- Holds a removable pipe in the neck of a pool cleaner's tube. The owner fits the pipe blind, from below, by hand.
- Datum: the neck's top rim; heights along its axis, mm.
- Neck: 44 outside, bore 39.7 at the rim and 39.4 at -16.5, where an undercut 0.7 deep begins. Two opposite notches in the rim are 4.4 wide and 2.5 deep.
- Pipe: 29 across, with two opposite tabs 5 wide and 3 thick, reaching 34.8 across. In use their undersides rest at +0.5; a stretched rubber sleeve pulls them down with about 10 N.
- Above: a washer 44.8 across rests at +4, with a hole of 32.4. It goes on only after the pipe is locked, since the tabs' tops pass at +5 as the pipe turns. A nut's bore of at least 46 surrounds the space between.
- Suction must pass beside the pipe, from that hole to the chamber below.
- Six jolts a second, chlorinated water. 20,000 a year.

Fitting the pipe blind means that the piece must guide it. Two funnels, 35 mm wide at the foot, narrow to ways of 6 mm and turn the 5 mm tabs into line. They don't do so from every angle: a tab within about 20 degrees of the middle of a ridge between the funnels lands on its blunt foot, and the owner must first twist the pipe off it. Once through, the pipe turns 30 degrees to a stop and its tabs drop into recesses 1.5 mm deep, where the sleeve's pull keeps them.

A flange 4 mm thick stands on the neck's rim and carries the washer. The skirt below it has 0.15 mm a side in the neck. Two fingers, 9 mm wide and 14 mm long, snap under the undercut with barbs that stand 0.45 mm beyond the bore. That strains them by about 1 percent, easy for PP, which also stands chlorine. Two 4 mm keys in the notches take the twist when the pipe is turned.

The slots beside the fingers are 14 mm long too, and end at -5.5, just clear of the funnels' flanks. Slots of 15 mm would cut into the flanks and leave flat ledges about 0.8 mm wide, on which a tab pushed straight up stops short of its way.

Shallow ports round the pipe's hole, inside a 32 mm circle, let the suction through. It is injection moulded, with two slides for the barbs.

CAD program (build123d, mm):

```python
"""Locator."""

import math
from build123d import *

DRAFT = 0.6
SLOPE = math.tan(math.radians(DRAFT))
PLAY, RUN = 0.2, 0.3  # clearance a side, between pieces that stand and pieces that turn
KEY_W = 4
THREAD_D = 47
NOTCH_AT, NECK_END, NECK_R, NECK_BORE_R = 221, 223.5, 22, 19.7
STEP_AT = 207
INNER_R = 14.5
TAB_R = 17.4
TAB_W = 5
TAB_DROP = 1.5
TAB_TURN = 60
LOCATOR_AT, LOCATOR_FLOOR_AT, LOCATOR_FLOOR, LOCATOR_RIM_R = 204, 221.5, 4, 18.6
GUIDE_R, WAY_W, FUNNEL_W, STOP_W = 16.3, 6, 35, 2
LOCATOR_PORTS, LOCATOR_PORT_W, LOCATOR_PORT_R = (5, 115), 12, 16
FINGER_W, FINGER_L, FINGER_SLOT, FINGER_BARB = 9, 14, 1.8, 0.45  # longer slots would cut ledges into the funnels' flanks
WASHER_AT = 227.5
TAB_AT = LOCATOR_FLOOR_AT + LOCATOR_FLOOR - TAB_DROP
FLANGE_R = 22.4


def turned(corners, start=0):
    """The half section of a round piece, from (radius, height) corners; start is the height of its origin."""
    with BuildSketch(Plane.XZ) as section:
        with BuildLine():
            Polyline(*((r, z - start) for r, z in corners), close=True)
        make_face()
    return section.sketch.face()


def neck_bore(station):
    return NECK_BORE_R + (station - STEP_AT) * SLOPE


def locator_ways():
    """The two ways for the tabs, and the funnels under them, whose flanks turn the pipe into line."""
    foot, top = LOCATOR_AT - NECK_END, LOCATOR_FLOOR_AT - NECK_END
    with BuildPart() as ways:
        with BuildSketch(Plane.XZ):
            flank = [(FUNNEL_W / 2 + 1, foot), (FUNNEL_W / 2, foot + 1.5), (WAY_W / 2, top), (WAY_W / 2 - 0.05, top + LOCATOR_FLOOR)]
            Polygon(*flank, *((-x, z) for x, z in reversed(flank)), align=None)
        extrude(amount=NECK_R, both=True)
        revolve(turned([(0, foot), (TAB_R + 0.7, foot), (TAB_R + 0.35, top + LOCATOR_FLOOR), (0, top + LOCATOR_FLOOR)]), mode=Mode.INTERSECT)
    return ways.part


skirt, bore, floor = NECK_BORE_R - 0.15, INNER_R + PLAY, LOCATOR_FLOOR_AT + LOCATOR_FLOOR
with BuildPart() as locator:
    revolve(turned([(skirt - 1.2, LOCATOR_AT), (skirt - 0.3, LOCATOR_AT), (skirt, STEP_AT - 1), (neck_bore(NECK_END) - 0.15, NECK_END),  # skirt
                    (FLANGE_R, NECK_END), (FLANGE_R, WASHER_AT), (LOCATOR_RIM_R, WASHER_AT), (LOCATOR_RIM_R - 0.1, floor),  # rim
                    (bore, floor), (bore + 0.05, LOCATOR_FLOOR_AT), (GUIDE_R, LOCATOR_FLOOR_AT - 4),  # floor, with a lead-in for the pipe
                    (GUIDE_R + 0.2, LOCATOR_AT + 4)], NECK_END))
    with BuildSketch():  # keys
        Circle(NECK_R - 0.1)
        Rectangle(THREAD_D, KEY_W, mode=Mode.INTERSECT)
        Circle(skirt - 0.8, mode=Mode.SUBTRACT)
    extrude(amount=NOTCH_AT + 0.3 - NECK_END)
    with BuildPart():  # the barbs of two fingers
        barb, ledge = NECK_BORE_R + FINGER_BARB, STEP_AT - PLAY
        revolve(turned([(skirt - 0.6, LOCATOR_AT), (skirt - 0.3, LOCATOR_AT), (barb, ledge - 0.6), (barb, ledge), (skirt - 0.6, ledge)], NECK_END))
        Box(FINGER_W, THREAD_D, THREAD_D, mode=Mode.INTERSECT)
    with BuildSketch(Plane.XY.offset(LOCATOR_AT - NECK_END)):  # the slots beside them
        with GridLocations(FINGER_W + FINGER_SLOT, 1, 2, 1):
            Rectangle(FINGER_SLOT, THREAD_D)
    extrude(amount=FINGER_L, taper=1, mode=Mode.SUBTRACT)
    add(locator_ways(), mode=Mode.SUBTRACT)
    with BuildSketch(Plane.XY.offset(floor - NECK_END)):  # ports to the chamber below
        for angle in LOCATOR_PORTS:
            Rectangle(THREAD_D, LOCATOR_PORT_W, rotation=angle)
        Circle(LOCATOR_PORT_R, mode=Mode.INTERSECT)
    extrude(amount=-2 * LOCATOR_FLOOR - 1, taper=-1, mode=Mode.SUBTRACT)
    with BuildSketch(Plane.XY.offset(TAB_AT - NECK_END)):  # recesses in which the tabs settle
        Circle(TAB_R + 0.4)
        Rectangle(THREAD_D, TAB_W + 2 * RUN, rotation=TAB_TURN, mode=Mode.INTERSECT)
    extrude(amount=TAB_DROP, mode=Mode.SUBTRACT)
    with BuildSketch(Plane.XY.offset(floor - NECK_END)):  # stops, so that the pipe turns one way, and only as far as the recesses
        for angle, aside in ((TAB_TURN, -TAB_W / 2 - RUN - STOP_W / 2), (90, WAY_W / 2 + STOP_W / 2)):
            with PolarLocations(0, 2, angle), Locations((TAB_R, aside)):
                Rectangle(TAB_R, STOP_W)
        Circle(LOCATOR_RIM_R + 1, mode=Mode.INTERSECT)
        Circle(LOCATOR_PORT_R + 0.1, mode=Mode.SUBTRACT)
    extrude(amount=WASHER_AT - floor, taper=2)

result = locator.part
```
